- Job: carry dusty air from a robot vacuum's floating roller housing to a fixed frame in front of the dust bin, without hindering the float.
- Datum: the roller's axis at rest; x forward, z up.
- Housing's spigot: 67.8 x 17.8 mm outside, corner radius about 4, centred at z 14. It ends at x -27, and 3.9 mm of it is free at its lower edge.
- Frame's collar: the same outline and height, from x -39.1 to -36.1.
- Motion: the housing turns about a level axis at x 49, z 0, from 1.5 degrees down to 6 degrees up. The spigot's end then moves 2 mm down and 8 mm up.
- Room: 44 mm to each side of the middle, and z from -5 to 50; round the collar only 40 mm, and z from -2.
- Air inside: about 2 kPa below the room's when cleaning. When the bin is emptied by suction with the roller's mouth blocked, up to 22 kPa below.
- Yearly need: 100,000.

The gap is only 9 mm long, yet one end of it rises by 8 mm. At the top of the travel the two mouths are about 14 mm apart along the slant, so a plain sleeve would have to stretch by half and would pull the housing back down.

Two folds, each 4 mm deep, give 18 mm of wall between the cuffs. The bellows therefore unfolds and never goes taut. The folds stand outward and keep the air's way clear. Their flanks are about 0.75 mm thick, so they bend easily; the cuffs are 1.6 mm.

Each cuff is moulded about 0.3 mm a side smaller than its seat, and is stretched on and glued. It laps the spigot by 3.5 mm and the collar by 3 mm.

The stretch alone would not hold the cuffs safely. They are stretched by only 1.9 mm on 163 mm, or 1.2 %, and press on the corners, not on the straight sides. With silicone of 2 MPa the collar's cuff has a tension of 0.012 x 2 x 1.6 x 3 = 0.115 N, which presses on the four corners with 2 pi x 0.115 = 0.72 N in all. At the top of the travel the unfolding bellows pulls with roughly 1 N or more, so a cuff without glue could creep off. Both cuffs are therefore glued all round, over their whole lap, to the ABS spigot and collar with a neutral-curing silicone adhesive, of a grade sold for ABS and silicone rubber. Even at 0.1 MPa, about a tenth of what such adhesives commonly reach, the collar's lap of 163 x 3 = 489 mm2 holds 49 N.

The adhesive is spread on the clean spigot and collar, not in the cuffs, so that the excess comes out at the cuff's edge and doesn't stiffen the folds. The cuffs press so lightly that a film stays under them. It cures by the air's moisture, so the glued parts lie for a day before they go into the robot. Housing, bellows and frame are then one unit, and are replaced together.

Silicone suits the process: the part is pressed round a loose core, and stripping it off stretches the cuff by about 15 %.

At 22 kPa the long sides may be drawn inward. That has to be tested.

The model, in CadQuery:

```python
"""Bellows. Stretched over the housing's spigot and the inlet frame's collar, and glued to both; its folds follow the roller's float."""

import cadquery as cq

ROLLER_Z = 19
INLET_HALF, INLET_Z, SPIGOT_X = 32, (26, 40), -27
FRAME_X = -39.1
FRAME_COLLAR = 3
FOLD = 4


def spigot(grow):
    width, height = 2 * INLET_HALF, INLET_Z[1] - INLET_Z[0]
    return cq.Sketch().rect(width + 2 * grow, height + 2 * grow).vertices().fillet(2 + grow)


def bellows_skin(outside):
    """Two cuffs with two folds between them: the outer or the inner face."""
    start, end = SPIGOT_X - 0.3, FRAME_X + FRAME_COLLAR + 0.3
    cuff, pitch = 3.2 if outside else 1.6, (end - start) / 4
    folds = [(start + pitch * k, cuff + FOLD * (k % 2)) for k in range(5)]
    stations = [(SPIGOT_X + 3.5, cuff), *folds, (FRAME_X, cuff)]
    return (
        cq.Workplane("YZ", origin=(0, 0, sum(INLET_Z) / 2 - ROLLER_Z))
        .placeSketch(*[spigot(grow).moved(cq.Location(cq.Vector(0, 0, x))) for x, grow in stations])
        .loft(ruled=True)
    )


result = bellows_skin(True).cut(bellows_skin(False))
```
